Inside a surveying telescope, a laser on one side and a light detector on the other must each be set exactly in line with a beam that leaves a flat on a brass block. From the beam's point on that flat: the optical module, 8 mm across, stands on the beam and must slide to focus. An 8 mm motor stands at (8, 6) and swings a wheel of 13 mm radius that needs the first 4 mm above the flat. A 2 mm stop pin for the wheel belongs 12.4 mm from the motor's axis at (−4.4, 6). A light guide in a 1.5 mm ferrule comes in along the x axis, 2.15 mm up. The block has M2 threads at (−10, 4) and (−10, 12.5). The beam needs 0.6 mm of sideways adjustment every way, and there are 12 mm of height. One design serves both sides, 4,000 a year, in a sealed space.

The wheel needs free room under module and motor, and both screws are on one side. That gives an L: a foot 7.5 mm wide and 9 mm high, with a plate 5 mm thick that reaches out 4 mm above the flat. The section is constant, so it is extruded in 6063, sliced 22 mm long and drilled in a jig; no face needs milling.

Two 8.1 mm holes take module and motor, with 1.9 mm of metal between them. The module slides to focus, and an M2 set screw through the foot then holds it.

Sideways adjustment comes from the screw holes: 3.2 mm for M2 screws gives 0.6 mm every way, and the whole holder shifts with module, wheel and light guide together, so their places to each other stay true. Each screw needs a 5 mm washer, 0.3 mm thick: at full shift its 3.8 mm head alone would no longer cover the hole. Head and washer end 11.3 mm above the flat. The stop pin's hole is reamed for a press fit in the plate, and a 1.6 mm hole through the foot leads the light guide in.

CAD program (CadQuery, mm):

```python
"""Module holder. Its module slides into focus under a set screw; the holder shifts by 0.6 every way under its screws, which turns the beam by 23' where it leaves the telescope's lens of 90 mm focal length."""

import cadquery as cq

SLIP = 0.02
MODULE_D = 8
MOTOR_AT = (8, 6)
HOLDER_GAP = 4
HOLDER_H = 9
HOLDER_X0, HOLDER_FOOT_X, HOLDER_X1, HOLDER_Y0, HOLDER_Y1, FERRULE_D, FERRULE_Z = -13.5, -6, 14, -6, 16, 1.5, 2.15
HOLDER_SCREWS = [(-10, 4), (-10, 12.5)]
WHEEL_PIN_R = 12.4
WHEEL_PIN_D, WHEEL_PIN_AT, MODULE_SCREW_Z = 2, (MOTOR_AT[0] - WHEEL_PIN_R, MOTOR_AT[1]), (HOLDER_GAP + HOLDER_H) / 2

# An L with a radius at all six corners
holder = (
    cq.Workplane("XZ", origin=(0, HOLDER_Y1, 0))
    .polyline([
        (HOLDER_X0, 0),
        (HOLDER_FOOT_X, 0),
        (HOLDER_FOOT_X, HOLDER_GAP),
        (HOLDER_X1, HOLDER_GAP),
        (HOLDER_X1, HOLDER_H),
        (HOLDER_X0, HOLDER_H),
    ])
    .close()
    .extrude(HOLDER_Y1 - HOLDER_Y0)
    .edges("|Y")
    .fillet(0.5)
)

# Module and motor bores, holder screws, wheel pin
holder = (
    holder.faces(">Z").workplane(origin=(0, 0, HOLDER_H))
    .pushPoints([(0, 0), MOTOR_AT])
    .hole(MODULE_D + 0.1)
    .faces(">Z").workplane(origin=(0, 0, HOLDER_H))
    .pushPoints(HOLDER_SCREWS)
    .hole(3.2)
    .faces(">Z").workplane(origin=(0, 0, HOLDER_H))
    .pushPoints([WHEEL_PIN_AT])
    .hole(WHEEL_PIN_D - SLIP)
)

# Ferrule through the foot, M2 set screw into the module's bore
holder = (
    holder.faces("<X").workplane(origin=(HOLDER_X0, 0, 0))
    .pushPoints([(0, FERRULE_Z)])
    .hole(FERRULE_D + 0.1)
    .faces("<X").workplane(origin=(HOLDER_X0, 0, 0))
    .pushPoints([(0, MODULE_SCREW_Z)])
    .hole(2, 0.5 - HOLDER_X0 - MODULE_D / 2)
)

result = holder
```
